Back half of a prosthetic forearm; it carries the electronics. Datum: forearm axis, z from the open end, y toward the back. The front half meets it at y = 0.
- User's socket: rim 60.4 mm across, 8 long; tongue opening 12 × 8.6, centred at y = 22.3, 19 deep.
- Front half: M2 screws at x = ±24.8, z = 23.
- Wrist housing: bore 44.6 from z = 104.3; M2 screws at z = 107.3, 35° and 145°.
- Servo: 12.2 wide, y = −6.1 to 16.7, ears at z = 102; must not touch.
- Above the servo, also clear of this half: its carrier, x = ±13, z = 104.5 to 109.2; a turning spindle flange, 37 across, from z = 109.5; the heads of two stop screws under it, which sweep 34.5 across from z = 107; the bearing's outer ring, 44 across, from z = 110.7.
- Battery module: 32.8 × 44.8, underside centred at y = 3.9, z = 31.7, sloping 38°; screws 37.6 apart, 3 mm down the slope from its middle.
- Charge socket M8 × 1 at z = 32; slide switch at z = 60.6, ears 19 apart.
- Inside: converter, charger, fuses, plug.
- Bending 3.5 N m; indoors; 20 a year.

Nearly everything mounts on this half, so the shape is a half tube full of shelves and pads. At 20 a year that means printing, in PETG, standing on the open end. The layers then lie across the bending. A half tube of 28 mm mean radius and 3 mm wall has a section modulus of about 1,100 mm³, so 3.5 N m gives some 3 MPa even if this half stood alone.

The battery shelf is 2.4 mm thick and printed in 0.1 mm layers, so that its slope comes out smooth. A bracket behind it also takes the charge socket, whose hole is printed at 7 mm and tapped M8 × 1. A yoke stands round three sides of the servo, 0.5 mm clear of it. Its flat underside begins in the air, like those of the switch's seat, the socket's bracket, the blocks for the front half's screws and the pads, and so does the shelf's free edge, 16 mm above the bed. All are printed on supports, which come out through the open front. The switch sits in a sunk seat, where a sleeve can't catch it. Flat pads on one inner side take converter, plug and fuses, so they can be wired together before the forearm closes. The top is a 44.4 mm spigot for the housing.

CAD program (CadQuery, mm):

```python
"""Forearm back."""

import cadquery as cq

GAP = 0.3
PILOT, CLEAR, HEAD_ROOM = 1.6, 2.3, 4.6  # for screws of 2 mm
INSERT_D = 3
SERVO_L, SERVO_W, SERVO_AXIS = 22.8, 12.2, 6.1
RING_Z = 110.7
HOUSING_SKIRT_D = 44.6
HOUSING_SCREW_Z = 107.3
HOUSING_ANGLES = (35, 145)
ROLL_SERVO_Z, ROLL_SERVO_ROOM = 102, 0.5  # the servo hangs in its carrier, clear of the forearm
CARRIER_HALF = 13
FOREARM_L, RIM_L, RIM_R, FOREARM_R = 104, 8, 30.2, (31, 27.1)
FOREARM_BORE = [(28, 0), (28, 21.5), (27.4, 21.5), (24.9, 90), (24, 90), (24, 96), (18, 102.2), (18, 109.2), (18.9, 109.2)]  # radius, z
MOUNT_HALF, MOUNT_Y, MOUNT_L, MOUNT_HOLE = 12, 15, 19, (6, 18, 26.6)
YOKE_HALF, YOKE_Z, POST_Y, POST_Z = 12, 89, 18, 80
JOIN_X, JOIN_Z, JOIN_FACE, JOIN_FLOOR = 24.8, 23, 21.5, 4
SWITCH_Y = 25
SWITCH_Z = 60.6
SWITCH_BLOCK = (9.3, 16.8, 4.6)
SWITCH_EARS = 19
BATTERY, BATTERY_EDGE, BATTERY_AT, BATTERY_TILT = (30, 42, 12.5), 1.5, (3.9, 31.7), 38
TRAY_T = 2.4
TRAY_HALF = 10
CASE_WALL = 1.2
CASE_PLAY = 0.2
CASE_EAR = (18.8, -3)
CASE_EAR_D = 5.2
CONVERTER, CONVERTER_AT = (7, 24, 16), (-20.6, 0, 87)
FUSE, FUSE_AT, PAD_ANGLE = (3, 14, 11), (-24.3, 0, 72.5), -15  # fuse and plug lie on pads that are turned toward the back
PLUG, PLUG_AT = (5.2, 10.2, 20), (-25.2, 0, 55)  # XT30
BRANCH_FUSE, BRANCH_FUSE_AT, BRANCH_ANGLE = (3, 6, 8), (-24.6, 0, 72), -52  # ahead of all thin wires
JACK_Y, JACK_Z, JACK_THREAD, JACK_PITCH, JACK_DEPTH = 27.6, 32, 8, 1, 7.6  # the charger's socket


def block(x, y, z, at="XY"):
    return (
        cq.Workplane(at)
        .workplane(offset=z[0])
        .moveTo(sum(x) / 2, sum(y) / 2)
        .rect(abs(x[1] - x[0]), abs(y[1] - y[0]))
        .extrude(z[1] - z[0])
    )


def peg(at, diameter, z, centres=((0, 0),)):
    return cq.Workplane(at).workplane(offset=z[0]).pushPoints(centres).circle(diameter / 2).extrude(z[1] - z[0])


def turned(*profile):
    return cq.Workplane("XZ").polyline(profile).close().revolve(360, (0, 0), (0, 1))


def on_y(y, point):
    return cq.Plane(origin=(point[0], y, point[1]), xDir=(1, 0, 0), normal=(0, 1, 0))


ROLL_SERVO = cq.Plane(cq.Location((0, 0, ROLL_SERVO_Z), (0, 0, 1), -90))
TRAY = cq.Plane(cq.Location((0, *BATTERY_AT), (1, 0, 0), BATTERY_TILT))
PADS, BRANCH_PAD = (cq.Plane(cq.Location((0, 0, 0), (0, 0, 1), a)) for a in (PAD_ANGLE, BRANCH_ANGLE))
SWITCH, JACK = on_y(SWITCH_Y, (0, SWITCH_Z)), on_y(JACK_Y, (0, JACK_Z))
CASE_EARS = [(side * CASE_EAR[0], CASE_EAR[1]) for side in (-1, 1)]


def forearm_core():
    """The forearm filled to the middle of its wall, which trims the features within."""
    return turned((0, 0), (RIM_R - 1, 0), (RIM_R - 1, 25), (FOREARM_R[1] - 1.5, FOREARM_L - 1), (20, FOREARM_L - 1), (20, RING_Z), (0, RING_Z))


def forearm_tube():
    """The half tube on the back."""
    spigot = HOUSING_SKIRT_D / 2 - 0.1
    tube = turned(
        FOREARM_BORE[0], (RIM_R, 0), (RIM_R, RIM_L), (FOREARM_R[0], RIM_L), (FOREARM_R[1], FOREARM_L), (spigot, FOREARM_L), (spigot, RING_Z - 0.1),
        (20.6, RING_Z - 0.1), (20.6, RING_Z - 0.5), (FOREARM_BORE[-1][0], RING_Z - 0.5), *FOREARM_BORE[:0:-1],
    )
    return tube.intersect(block((-40, 40), (0, 40), (0, 120)))


def case_outline(grow):
    """Round the battery."""
    return cq.Sketch().rect(BATTERY[0] + 2 * grow, BATTERY[1] + 2 * grow).vertices().fillet(BATTERY_EDGE + grow)


side, (half_w, front, half_h) = SERVO_W / 2 + ROLL_SERVO_ROOM, SWITCH_BLOCK

# the battery's shelf and its bracket
half = (
    block((-TRAY_HALF, TRAY_HALF), (JACK_Y - JACK_DEPTH, 30), (JACK_Z, 50))
    .union(peg(JACK, JACK_THREAD + 4, (-JACK_DEPTH, 3)))
    .cut(block((-20, 20), (-30, 40), (0, 30), TRAY))
    .union(cq.Workplane(TRAY).workplane(offset=-TRAY_T).placeSketch(case_outline(CASE_PLAY + CASE_WALL)).extrude(TRAY_T))
    .union(peg(TRAY, CASE_EAR_D + 1, (-2 * TRAY_T, 0), CASE_EARS))
)

# yoke round the roll servo, open on the side of its lead
half = half.union(block((-YOKE_HALF, YOKE_HALF), (0, 30), (YOKE_Z, ROLL_SERVO_Z)))
for x in (-1, 1):
    half = half.union(block((x * side, x * YOKE_HALF), (POST_Y, 30), (POST_Z, YOKE_Z)))

# pads: all that is soldered together lies in this half
x, y, z = CONVERTER_AT
half = half.union(block((-30, x), (0, y + CONVERTER[1] / 2), (z - CONVERTER[2] / 2, z + CONVERTER[2] / 2)))
for (x, _, z), size, at in ((FUSE_AT, FUSE, PADS), (PLUG_AT, PLUG, PADS), (BRANCH_FUSE_AT, BRANCH_FUSE, BRANCH_PAD)):
    half = half.union(block((-30, x), (-4, 4), (z - size[2] / 2, z + size[2] / 2), at))
half = half.union(block((-half_w, half_w), (front, 30), (SWITCH_Z - half_h, SWITCH_Z + half_h)))

# the half tube, with its socket mount
half = half.union(block((-MOUNT_HALF, MOUNT_HALF), (MOUNT_Y, 32), (0, MOUNT_L)))
for x in (-1, 1):
    half = half.union(block((x * JOIN_FACE, x * 32), (0, 20), (JOIN_Z - 4, JOIN_Z + 4)))
half = (
    half.intersect(forearm_core())
    .union(forearm_tube())
    .cut(block((-MOUNT_HOLE[0], MOUNT_HOLE[0]), MOUNT_HOLE[1:], (0, MOUNT_L)))
)
housing_screw = cq.Workplane("YZ", origin=(17.4, 0, HOUSING_SCREW_Z)).circle(INSERT_D / 2).extrude(25 - 17.4)
for angle in HOUSING_ANGLES:
    half = half.cut(housing_screw.rotate((0, 0, 0), (0, 0, 1), angle))

half = (
    half.cut(peg(JACK, JACK_THREAD - JACK_PITCH, (-JACK_DEPTH, 0)))  # printed at the core size, and tapped
    .cut(peg(JACK, JACK_THREAD + 2.4, (0, 4)))
    .cut(peg(TRAY, PILOT, (-2 * TRAY_T, 0), CASE_EARS))
    .union(block((-12.5, 12.5), (-half_h, half_h), (-5.6, 0), SWITCH))  # sunk seat of the switch
    .cut(block((-12.5, 12.5), (-half_h, half_h), (0, 5), SWITCH))
    .cut(block((-6.6, 6.6), (-3.65, 3.65), (front + 1 - SWITCH_Y, 1), SWITCH))
    .cut(block((-6.6, 1.5), (front + 1, SWITCH_Y - 4.6), (SWITCH_Z - half_h, SWITCH_Z)))  # for its wires
    .cut(peg(SWITCH, PILOT, (-5.6, 0), [(-SWITCH_EARS / 2, 0), (SWITCH_EARS / 2, 0)]))
    .cut(block((SERVO_AXIS - SERVO_L - ROLL_SERVO_ROOM, SERVO_AXIS), (-side, side), (-20, 0), ROLL_SERVO))
    .cut(block((-HOUSING_SKIRT_D / 2 - 0.2, 0), (-side, side), (-1.6 - ROLL_SERVO_ROOM, 15), ROLL_SERVO))  # for its ear and screw
    .cut(block((-CARRIER_HALF - GAP, CARRIER_HALF + GAP), (0, 30), (FOREARM_L, RING_Z)))  # and its carrier
)
for x in (-JOIN_X, JOIN_X):
    half = (
        half.cut(peg(on_y(0, (x, JOIN_Z)), CLEAR, (0, JOIN_FLOOR)))
        .cut(peg(on_y(0, (x, JOIN_Z)), HEAD_ROOM, (JOIN_FLOOR, 30)))
        .cut(block((x, 1.4 * x), (10.5, 30), (JOIN_Z - HEAD_ROOM / 2, JOIN_Z + HEAD_ROOM / 2)))
    )

result = half
```
